- Job: one of two mirrored halves, back to back, that carry a hand clamp's pivots and screw it to a vertical fixture face.
- Datum: handle pivot A, on the plane where the halves meet; mm forward and up.
- Bushes of 7.62 mm are pressed through both halves at A and at B, 20.7 behind A.
- Fixture face: 15.7 ahead. Three M5 screws, 13.5 out from the meeting plane, at heights -46.4, -36.2 and -23.5.
- A link lands on the top edge at height 6.9, between 1.4 and 4.4 behind A, with 270 N. Open, it rests against the rear edge 27.6 behind A, at height -9.
- Arm plates turn 3.15 out from the meeting plane at B.
- A pressing pad comes back to 7.1 ahead of A, and down to -17.7.
- Load on this half: 2.9 kN up and back at A, 1.9 kN forward and down at B.
- Indoors, coolant mist. 20,000 a year.

The half must turn a pull in the pivot plane into a load on screws in a face square to it. One bent pressing does that: 3 mm S355 from a progressive die, zinc plated.

At A the bush bears on 3 mm: 2,900 / (7.62 × 3) = 127 MPa, well inside the steel's yield. The flange is bent at an inside radius of 3 mm, equal to the thickness. It is 34.5 mm high and reaches 19.3 mm out, so the 5.6 mm holes keep 3 mm of edge and lie 4.7 mm clear of the bend.

Above the flange the web steps back to 6.9 mm ahead of A, which lets the pad pass. Its top is flat between the pivots for the link to land on, and its rear edge is straight for the open stop. Below that a 45 degree edge runs to the foot and saves steel.

The seats are reamed to 7.59 mm with both halves clamped together, so each bush is 0.03 mm tight and both line up.

The model, in build123d:

```python
"""Base half near."""

from build123d import *

T = 3
BEND_R = 3
PIVOT_Z = 52.2
A, B = (0, 0), (-20.7, 0)
BUSH_SEAT = 7.6  # reamed; wide enough for a bush wall of 0.8
BASE_SEAT = BUSH_SEAT - 0.01  # reamed through both plated halves at once, and so bare
LOBE_R = 6.9
BASE_REAR = B[0] - LOBE_R
BASE_KNEE, KNEE_R, STEP_R = 28.5, 4, 1.5
MOUNT_X = 15.7
BASE_BEND_X = MOUNT_X - T - BEND_R
FLANGE_W, FLANGE_H, FLANGE_R = 19.3, 34.5, 3.2
MOUNT_D, MOUNT_ROWS, MOUNT_HEIGHTS = 5.6, 27, (5.8, 16, 28.7)  # front-mount face, for three M5 screws in each half; the two halves' rows are 27 apart


def rounded(corners):
    """The face inside corners (x, y, radius)."""
    with BuildSketch() as sketch:
        with BuildLine():
            FilletPolyline([c[:2] for c in corners], radius=[c[2] for c in corners], close=True)
        make_face()
    return sketch.sketch


def web_corners():
    low = -PIVOT_Z
    return [(BASE_BEND_X, low, 0), (BASE_BEND_X, low + FLANGE_H, 0), (LOBE_R, low + FLANGE_H, STEP_R), (LOBE_R, LOBE_R, LOBE_R),
            (BASE_REAR, LOBE_R, LOBE_R), (BASE_REAR, low + BASE_KNEE, KNEE_R), (BASE_REAR + BASE_KNEE, low, KNEE_R)]


with BuildPart() as base:
    with BuildSketch():
        add(rounded(web_corners()))
        with Locations(A, B):
            Circle(BASE_SEAT / 2, mode=Mode.SUBTRACT)
    extrude(amount=T)
    with BuildSketch(Plane.XZ.offset(PIVOT_Z)):
        add(rounded([(BASE_BEND_X - T, 0, 0), (MOUNT_X, 0, BEND_R + T), (MOUNT_X, FLANGE_W, 0),
                     (MOUNT_X - T, FLANGE_W, 0), (MOUNT_X - T, T, BEND_R), (BASE_BEND_X - T, T, 0)]))
    extrude(amount=-FLANGE_H)
    fillet(base.edges().filter_by(Axis.X).group_by(Axis.Z)[-1], FLANGE_R)
    with Locations(Plane.YZ.offset(MOUNT_X)), Locations([(z - PIVOT_Z, MOUNT_ROWS / 2) for z in MOUNT_HEIGHTS]):
        Hole(MOUNT_D / 2)

result = base.part
```
